We need 250 a year of a cover that closes the right side of a robot's upper arm over a running belt, against dust, splashes and fingers. From the elbow axis, with x forward and z up the arm, the arm's flat face offers M3 threads at (−83, −166), (−75, −62), (−41, 41), (56, 16) and (13, −94) mm. The pulleys stand on the axis and at (−39, −137), with shaft ends 19 mm above the face, and a foam gasket 1.5 mm thick, to be squeezed to 1 mm, lies under the rim. The whole arm may be 240 mm wide, and this face is 81 mm from its centre.

This is a light, curved shell with screw bosses and a sealing rim, which injection moulding in ABS gives in one piece.

The flank leans inward from the rim to a flat facet 23.5 mm above the arm's face, which also lets the part leave the mould. With a 2.5 mm wall, the inside is 21 mm up and clears the shaft ends by 2 mm. The facet stands 104.5 mm from the arm's centre, well within the 120 mm allowed.

Each of the five screws sits in a pocket with a 3 mm floor. Under it a 5.6 mm foot reaches through the gasket to the metal, so the foot, not the screw's torque, holds the foam at 1 mm, a squeeze of 0.5 mm. Inner corners are rounded to 1.25 mm. The gate is on a small flat at the lower rim, away from the visible face.

CAD program (CadQuery, mm):

```python
"""Right elbow cover, where it stands on the arm: x is forward, the elbow axis is at z = 370, and y = 0 is the arm's centre, so that the arm's face is at y = -81. It is drawn for the left side, then mirrored."""

import math
import cadquery as cq

COVER_WALL = 2.5
GASKET = 1
CLEAR = {3: 3.4, 4: 4.5, 5: 5.5, 6: 6.6, 8: 9}


def rod(at, d, length, end=None):
    """A cylinder along y, or a cone to the diameter end."""
    profile = [(0, 0), (d / 2, 0), ((end or d) / 2, length), (0, length)]
    return cq.Workplane("XY", origin=at).polyline(profile).close().revolve(360, (0, 0, 0), (0, 1, 0))


def block(x0, x1, y0, y1, z0, z1):
    return cq.Workplane("XY").box(x1 - x0, y1 - y0, z1 - z0, centered=False).translate((x0, y0, z0))


SHARP = "sharp"  # marks a corner in an outline


def inset(outline, by):
    """An outline moved inward."""
    points = [cq.Vector(p[0], p[1], 0) for p in outline]
    hand = math.copysign(1, sum(a.cross(b).z for a, b in zip(points, points[1:] + points[:1])))
    out = []
    for k, here in enumerate(points):
        a, b = (here - points[k - 1]).normalized(), (points[(k + 1) % len(points)] - here).normalized()
        mean = (a + b).normalized()
        step = cq.Vector(-mean.y, mean.x, 0) * (hand * by / (mean.dot(a) if SHARP in outline[k] else 1))
        out.append((here.x + step.x, here.y + step.y, *outline[k][2:]))
    return out


def curve(outline, y):
    """The closed wire of an (x, z) outline at y: splines from corner to corner."""
    points = [cq.Vector(p[0], y, p[1]) for p in outline] * 2
    corners = [k for k, p in enumerate(outline) if SHARP in p]
    runs = [points[a:b + 1] for a, b in zip(corners, corners[1:] + [corners[0] + len(outline)])]
    return cq.Wire.assembleEdges([cq.Edge.makeSpline(run) if len(run) > 2 else cq.Edge.makeLine(*run) for run in runs])


def dome(rim, top, y0, y1, lean, wall=0):
    """A cover's flank, from its rim at y0 to the outline top at y1; with wall, the room inside it."""
    rings = []
    for t in (0, 0.25, 0.5, 0.75, 1):
        f = lean * t + (1 - lean) * t ** 2.4
        ring = [(a[0] + (b[0] - a[0]) * f, a[1] + (b[1] - a[1]) * f, *a[2:]) for a, b in zip(rim, top)]
        rings.append(curve(inset(ring, wall * (1 + 0.3 * t)), y0 + (y1 - y0) * t - wall * (0.2 + 0.6 * t)))
    return cq.Workplane(obj=cq.Solid.makeLoft(rings))


FORK_OUT = 81
BLADE = [(-89, 196, SHARP), (-88, 250), (-81, 305), (-70, 352), (-56, 399), (-32, 424), (0, 433), (32, 424), (55, 401), (63, 370), (54, 336), (32, 300), (15, 264), (10, 222, SHARP), (-8, 196, SHARP)]
BLADE_TOP = [(-80, 216, SHARP), (-73, 255), (-63, 295), (-50, 332), (-35, 360), (-18, 378), (2, 386), (20, 386), (33, 377), (38, 360), (32, 335), (17, 300), (2, 268), (-9, 235, SHARP), (-20, 216, SHARP)]
BLADE_CROWN = 104.5  # a flat facet
BLADE_SCREWS, BLADE_POCKETS = [(-83, 204), (-75, 308), (-41, 411), (56, 386), (13, 276)], (7, 9, 13, 13, 9)
MOTOR_3_X = -39
SCREW_POCKET, SCREW_FLOOR = 7, 3  # the room that a head needs; a larger pocket grows toward the rim
SCREW_FOOT = 5.6  # under each boss it reaches through the gasket, and sets the squeeze
COVER_FILLET, CORNER_FROM = COVER_WALL / 2, 10  # the radius of the inner corners, where a wall turns by more than so many degrees
GATE_PAD, GATE_PROUD = (10, 1.8), 0.2  # where a cover is gated
BLADE_GATE = (MOTOR_3_X, BLADE[0][1])


def gate_pad(gate, face):
    """The flat on a rim where the gate is cut off."""
    wide, high = GATE_PAD
    (x, z), seat = gate, face + GASKET
    return block(x - wide / 2, x + wide / 2, seat, seat + high, z - GATE_PROUD, z + 1.2)


def corners(room, seat):
    """The edges above a cover's rim at which two walls meet at an angle."""
    walls = [(face, face.Edges()) for face in room.faces().vals()]

    def is_corner(e):
        middle = e.positionAt(0.5)
        if middle.y <= seat:
            return False
        ways = [face.normalAt(middle) for face, edges in walls if any(e.isSame(other) for other in edges)]
        return math.degrees(ways[0].getAngle(ways[-1])) > CORNER_FROM

    return room.edges().filter(is_corner)


def rimward(x, z, edge, step=0.01):
    """The direction from a screw to the nearest point of the rim, which is where the gap closes fastest."""
    def gap(dx, dz):
        return cq.Vertex.makeVertex(x + dx, 0, z + dz).distance(edge)

    return cq.Vector(gap(-step, 0) - gap(step, 0), 0, gap(0, -step) - gap(0, step)).normalized()


def make_left_elbow_cover():
    seat, edge, wells = FORK_OUT + GASKET, curve(BLADE, 0), []
    for (x, z), d in zip(BLADE_SCREWS, BLADE_POCKETS):
        wells.append((cq.Vector(x, 0, z) + rimward(x, z, edge) * ((d - SCREW_POCKET) / 2), d))

    # the outside, with a pocket for each screw
    shell = (
        dome(BLADE, BLADE_TOP, seat, BLADE_CROWN + 0.5, 0.45)
        .intersect(block(-120, 120, 0, BLADE_CROWN, 150, 460))
        .union(gate_pad(BLADE_GATE, FORK_OUT))
    )
    for at, d in wells:
        shell = shell.cut(rod((at.x, seat + SCREW_FLOOR, at.z), d, 30, d + 13))

    # the room inside it
    room = (
        dome(BLADE, BLADE_TOP, seat, BLADE_CROWN + 0.5, 0.45, COVER_WALL)
        .intersect(block(-120, 120, 0, BLADE_CROWN - COVER_WALL, 150, 460))
    )
    room = corners(room, seat).fillet(COVER_FILLET)
    for at, d in wells:
        room = room.cut(rod((at.x, FORK_OUT - 2, at.z), d + 2, 36, d + 17))
    room = corners(room, seat).fillet(COVER_FILLET)

    # the feet and the screw holes
    for x, z in BLADE_SCREWS:
        shell = shell.union(rod((x, FORK_OUT, z), SCREW_FOOT, GASKET + 0.5, SCREW_FOOT + 0.1))
    shell = shell.cut(room)
    for x, z in BLADE_SCREWS:
        shell = shell.cut(rod((x, FORK_OUT - 1, z), CLEAR[3], GASKET + SCREW_FLOOR + 1))
    return shell


result = make_left_elbow_cover().mirror("XZ")
```
